Two small sliders on the front of a circuit breaker set its leakage protection. A cover over them must show their positions and prevent accidental changes. The electrician lifts it off with a small blade, a few times in its life, and presses it back. 50,000 a year, indoors.

Sizes in mm from the middle of its recess, x lengthwise, depths from the front surface:

- Recess 25×12, 1.2 deep, corner radius 1.8. The cover lies flush.
- The sliders reach up to depth 1.5 and keep to x −3.9 to 6.7.
- At each end a slot 4.5 wide, x 10.5 to 12.45, leads down through the recess's floor. Beside its outer edge is a ledge, whose underside is at depth 7.
- A circuit board lies at depth 12.4.
- A nick for the blade, 4 wide, is in the middle of one long edge.

Clear polycarbonate shows the sliders and also bends well enough for clips, so pane and clips are one injection moulding. The pane is 24.66×11.8×1.2 mm: flush in its recess, with 0.1 mm of play along its long edges and 0.17 mm at its ends.

A clip at each end, 4 mm wide and 1.14 mm thick at its root, reaches 7.6 mm down through the slot. Its barb stands out 0.5 mm and catches the ledge by 0.45 mm. Bending that far over 6.3 mm strains the clip by 1.5 × 1.14 × 0.45 / 6.3² = 2 %, acceptable for the few times that the settings change. The slot leaves about 0.7 mm behind the clip for this.

The barb's upper face slopes at 45°, so prising at the nick draws it off the ledge; a flat face would lock the pane in. Below, a flatter slope of 0.5 in 1.3 mm eases it back. The barbs need no slides in the mould: they stand out beyond the pane's ends, so its front half reaches down past the ends and forms their upper faces. The clips' outer faces and sides run 7 to 7.6 mm along the mould's pull. Straight ones would scuff on leaving it; they need half a degree of draft, so each leans by 0.07 mm: the outer faces in toward the front, the sides toward the tip. The pane's ends carry on the outer faces' slope, as an overhang there would lock the front half.

The model, in build123d:

```python
"""Wide window.

z runs outward from the pane's underside, which lies at depth 1.2.
STRIP_Z (the front surface) and CLIP_Z (the ledge's underside) are heights from the breaker's back.
"""

from build123d import *

SIDES = (-1, 1)
PLAY = 0.2
STRIP_Z = 78
WIDE_PANE = (-27, 25)
PANE_H = 12
PANE_T = 1.2
CLIP_W, CLIP_T, CLIP_BARB, CLIP_Z = 4, 1.2, 0.5, 71
DRAFT = 0.07  # over the length of a clip, just over half a degree


def outline(*corners):
    """A face from its corners; a third number rounds that corner."""
    with BuildSketch() as sketch:
        Polygon(*[c[:2] for c in corners], align=None)
        for x, y, r in [c for c in corners if len(c) == 3 and c[2]]:
            fillet(sketch.vertices().sort_by_distance((x, y, 0))[0], r)
    return sketch.face()


def rect(x0, x1, y0, y1, r=0):
    (x0, x1), (y0, y1) = sorted((x0, x1)), sorted((y0, y1))
    return outline((x0, y0, r), (x1, y0, r), (x1, y1, r), (x0, y1, r))


def tile(x, y, w, h, r=0):
    return rect(x - w / 2, x + w / 2, y - h / 2, y + h / 2, r)


def straight(faces, a, b, mode=Mode.ADD, plane=Plane.XY):
    """Extrudes faces of a plane from a to b along its normal."""
    return extrude([plane.offset(a).location * face for face in faces], amount=b - a, dir=plane.z_dir, mode=mode)


x, z = (WIDE_PANE[1] - PLAY) / 2, CLIP_Z + PANE_T - STRIP_Z
clip = [(x - CLIP_T, 0), (x - CLIP_T + 0.1, z - 1.8), (x, z - 1.8), (x + CLIP_BARB, z - CLIP_BARB), (x, z), (x, 0)]
with BuildPart() as pane:
    straight([outline(*[(s * a, b) for a, b in clip]) for s in SIDES], -CLIP_W / 2, CLIP_W / 2, plane=Plane.XZ)
    # The clips' sides lean in toward the tips
    y, tip = CLIP_W / 2, z - 1.8
    straight([outline((s * y, 0), (s * (y - DRAFT), tip), (s * y, tip)) for s in SIDES], -WIDE_PANE[1], WIDE_PANE[1], Mode.SUBTRACT, Plane.YZ)
    straight([tile(0, 0, 2 * x, PANE_H - PLAY, 1.8)], 0, PANE_T)
    # Their outer faces and the pane's ends lean in toward the front, in one slope
    straight([outline((s * x, z), (s * (x - DRAFT), PANE_T), (s * x, PANE_T)) for s in SIDES], -PANE_H / 2, PANE_H / 2, Mode.SUBTRACT, Plane.XZ)

result = pane.part
```
